A greenhouse sprayer needs an upright to carry its two spray booms and most of its fittings. One per machine, 30 a year.

Heights from the foot, mm. It stands on an 8 thick plate with M8 countersunk holes at ±20 each way from the centre. On the left and right, a boom bracket 80 wide and 70 tall must clamp at any height with its middle between 722 and 922; its M6 screws stand in two rows 40 apart. On the front, fittings fix with M6 pairs 40 apart, at heights that change with each order; the lifting handle's pair is at 962. A cap closes the top, with M8 holes at ±20 across and 20 aft.

Someone leaning on the booms puts 125 N·m on the foot. It is soaked in spray daily, and people lift it, so keep it light.

Clamping at any height rules out a drilled tube, which only gives steps. A slotted aluminium profile, 80 mm square, has two T-slots on every side at 40 mm pitch, just where the brackets' and fittings' screw rows fall. Each customer's layout then needs no new holes.

It is bought as 6063 extrusion and sawn to 984 mm. That leaves 27 mm above the highest bracket's edge and 22 mm above the handle's screws. The alloy needs no paint in the wet.

The profile's four cores lie at ±20 mm, so tapping them M8 replaces any welded foot. At the bottom all four are threaded 24 mm deep. If one side lifts, 125 N·m on two screws 60 mm from the opposite edge is about 1 kN each, light for M8. At the top only the two aft cores are threaded, for the cap.

The part in CadQuery (millimetres):

```python
"""Mast."""

import cadquery as cq

SIDES = (1, -1)
TAP_DRILL = {4: 3.3, 5: 4.2, 6: 5.0, 8: 6.8}


def four(x, y):
    return [(s * x, t * y) for s in SIDES for t in SIDES]


DECK_Z = 400
PLATE_T = 8
PLATE_TOP = DECK_Z + PLATE_T
MAST = 80
MAST_TOP = 1392
SLOT_X = 20
MAST_L = MAST_TOP - PLATE_TOP
MAST_SLOT = (8.2, 4.3, 20, 7, 9, 12.3)  # mouth, lip; widest, to that depth; floor's width and depth
MAST_TAP = 8
FOOT_TAP_DEPTH = 24
HEAD_TAP_DEPTH = 18


def slot_outline(slot, face, across=0):
    """A T-slot in the face that looks towards +x."""
    mouth, lip, wide, wide_to, floor, deep = slot
    half = [(0, mouth), (lip, mouth), (lip, wide), (wide_to, wide), (deep, floor)]
    return [(face - depth, across + w / 2) for depth, w in half] + [(face - depth, across - w / 2) for depth, w in half[::-1]]


# the two T-slots and the hollow of one side
side = (
    cq.Workplane("XY")
    .polyline(slot_outline(MAST_SLOT, MAST / 2, SLOT_X)).close()
    .polyline(slot_outline(MAST_SLOT, MAST / 2, -SLOT_X)).close()
    .polyline([(0, -11), (25, -11), (31, -7.5), (37.5, -7.5), (37.5, 7.5), (31, 7.5), (25, 11), (0, 11)]).close()
    .extrude(MAST_L)
)

mast = (
    cq.Workplane("XY")
    .rect(MAST, MAST)
    .extrude(MAST_L)
    .edges("|Z")
    .fillet(4)
    .cut(cq.Workplane("XY").circle(21.5).extrude(MAST_L))
)
for angle in (0, 90, 180, 270):
    mast = mast.cut(side.rotate((0, 0, 0), (0, 0, 1), angle))

# bores and corner hollows, the whole length
mast = mast.cut(cq.Workplane("XY").pushPoints(four(SLOT_X, SLOT_X)).circle(TAP_DRILL[MAST_TAP] / 2).extrude(MAST_L))
mast = mast.cut(cq.Workplane("XY").pushPoints(four(MAST / 2 - 5.2, MAST / 2 - 5.2)).rect(5, 5).extrude(MAST_L))

# threads: four at the foot, two at the head
mast = mast.cut(cq.Workplane("XY").pushPoints(four(SLOT_X, SLOT_X)).circle(MAST_TAP / 2).extrude(FOOT_TAP_DEPTH))
mast = mast.cut(
    cq.Workplane("XY", origin=(0, 0, MAST_L))
    .pushPoints([(s * SLOT_X, SLOT_X) for s in SIDES])
    .circle(MAST_TAP / 2)
    .extrude(-HEAD_TAP_DEPTH)
)

result = mast
```
